A 200 mm wafer cassette, 3.7 kg full, stands on this end plate in a robot's stage and is baked at 350 °C; 300 plates are needed a year, as light as practical. Measured from the middle (x), the stage plane (y, rearwards) and the feet (z), the stage offers flat pads at x 82 to 92 either side and locating blocks 6 mm high, which take a 6 mm crosswise bar centred at z 109.5 with its crest at y 3.5. Side panels clamp the plate's edges at x ±92.6 with M4 screws at y 5, z 75, 125 and 175, reaching 7.1 mm in, and rest on its back; foot rails 6 mm wide butt on the back at x ±60.25, held by M2.5 countersunk screws at z 5 and 20, and nothing may pass the stage plane.

The stage needs two flat faces and a bar, so the plate is two uprights joined by a thin web. I mill it from 7075-T6 and hard anodise it, with stage face, bar and recesses cut in one set-up so that they agree. The bake takes the T6 temper away for good: yield strength falls from about 500 MPa to some 100 MPa cold and 35 MPa at 350 °C. The plate still bears the full cassette, whose 36 N, even on only 10 mm of each pad's length, press with 0.18 MPa; but nothing on it may be reckoned with T6 strength, the edge threads included.

Thickness follows from the edge threads: centred at y 5, an M4 hole ends at y 7, and 9 mm leaves 2 mm behind it. The holes go 9 mm deep and stop 2.6 mm short of the recesses.

The web and the floors of the recessed uprights are 2.5 mm thick, which saves mass. The web's face lies at y 6.5, so the 6 mm blocks clear it by 0.5 mm. A half-round bar of 3 mm radius on that face puts its crest at 3.5.

The rail screws' countersinks are opened so that the heads lie 0.2 mm under the face. The legs are 7.5 mm wide, which keeps a 0.35 mm flat land beside each countersink.

CAD program (build123d, mm):

```python
"""H-bar plate."""

from math import radians, sqrt, tan
from build123d import *

CORNER_R = 3                                # milled inside corners
CHAMFER = 0.4
INNER_X, OUTER_X = 92, 106
CURVE_X, CURVE_Z = 21, 100
HOUSING_X = 92.6                            # the plate's side edges, which the side panels clamp
FRONT_T = 9
FRONT_TOP, SLOPE_ANGLE, SHOULDER_X = 180, 60, 58
LEG_IN, LEG_OUT = 56.5, 64
WEB_T, WEB_BOTTOM, WEB_TOP, ARCH_R = 2.5, 86, 139, 5
BAR_R, BAR_L, BAR_Z = 3, 102, 109.5
RECESS_IN, RECESS_BORDER, RECESS_KNEE = 63, 11, 130
WEB_Y = FRONT_T - WEB_T
RAIL_X = (LEG_IN + LEG_OUT) / 2
M4, M2_5 = 4, 2.5
CLEARANCE = {M4: 4.5, M2_5: 2.9}
SINK = {M4: 9, M2_5: 5.6}
HEAD_DROP = 0.2                             # keeps the rail screws' heads under the H-bar face
EDGE_THREAD = 9
TONGUE_SCREWS = [(5, z) for z in (75, 125, 175)]
RAIL_SCREWS = [(RAIL_X, z) for z in (5, 20)]


def curve_z(wall_x, x):
    """Height at x of the curve that continues an upright wall at wall_x."""
    return CURVE_Z - sqrt((wall_x - CURVE_X) ** 2 - (x - CURVE_X) ** 2)


def both_sides(points):
    return [(side * x, z) for side in (1, -1) for x, z in points]


def patch(u0, v0, u1, v1, mode=Mode.ADD):
    """A rectangle by two corners, in the open sketch."""
    with Locations((u0, v0)):
        Rectangle(u1 - u0, v1 - v0, align=Align.MIN, mode=mode)


def corners(sketch, *points):
    return [sketch.vertices().sort_by_distance((*point, 0))[0] for point in points]


def inside_wall(wall_x, from_x, top):
    """The area between from_x and a wall with its curve."""
    foot = (from_x, curve_z(wall_x, from_x))
    with BuildSketch() as area:
        with BuildLine():
            RadiusArc(foot, (wall_x, CURVE_Z), CURVE_X - wall_x)
            Polyline((wall_x, CURVE_Z), (wall_x, top), (from_x, top), foot)
        make_face()
    return area.sketch


def h_bar_outline():
    peak_x = SHOULDER_X + (FRONT_TOP - WEB_TOP) / tan(radians(SLOPE_ANGLE))
    with BuildSketch() as outline:
        add(inside_wall(OUTER_X, LEG_OUT, FRONT_TOP))
        patch(LEG_IN, 0, LEG_OUT, FRONT_TOP)
        patch(0, WEB_BOTTOM, LEG_IN, WEB_TOP)
        Polygon((0, 0), (HOUSING_X, 0), (HOUSING_X, FRONT_TOP), (peak_x, FRONT_TOP), (SHOULDER_X, WEB_TOP),
                (0, WEB_TOP), align=None, mode=Mode.INTERSECT)
        fillet(corners(outline, (LEG_IN, WEB_BOTTOM), (LEG_OUT, curve_z(OUTER_X, LEG_OUT)),
                       (SHOULDER_X, WEB_TOP)), ARCH_R)
        mirror(about=Plane.YZ)
    return outline.sketch


def h_bar_recesses():
    outer_x = INNER_X - RECESS_BORDER
    peak_z = RECESS_KNEE + (outer_x - RECESS_IN) * tan(radians(SLOPE_ANGLE))
    with BuildSketch() as recesses:
        add(inside_wall(OUTER_X - RECESS_BORDER, RECESS_IN, FRONT_TOP))
        Polygon((RECESS_IN, 0), (outer_x, 0), (outer_x, peak_z), (RECESS_IN, RECESS_KNEE),
                align=None, mode=Mode.INTERSECT)
        fillet(recesses.vertices(), CORNER_R)
        mirror(about=Plane.YZ)
    return recesses.sketch


with BuildPart() as plate:
    with BuildSketch(Plane.XZ):
        add(h_bar_outline())
    extrude(amount=-FRONT_T)
    with BuildSketch(Plane.XZ):
        add(h_bar_recesses())
        patch(-LEG_IN, 0, LEG_IN, FRONT_TOP)
    extrude(amount=-WEB_Y, mode=Mode.SUBTRACT)
    chamfer(plate.edges().group_by(Axis.Y)[0], CHAMFER)
    with BuildSketch(Plane.YZ):
        with Locations((WEB_Y, BAR_Z)):
            Circle(BAR_R)
        patch(0, WEB_BOTTOM, WEB_Y, WEB_TOP, Mode.INTERSECT)
    extrude(amount=BAR_L / 2, both=True)
    with Locations(Plane.XZ), Locations(both_sides(RAIL_SCREWS)):
        CounterSinkHole(CLEARANCE[M2_5] / 2, SINK[M2_5] / 2 + HEAD_DROP, FRONT_T, 90)
    with Locations(Plane.YZ.offset(HOUSING_X), Plane.YZ.offset(-HOUSING_X)), Locations(TONGUE_SCREWS):
        Hole(M4 / 2, EDGE_THREAD)

result = plate.part
```
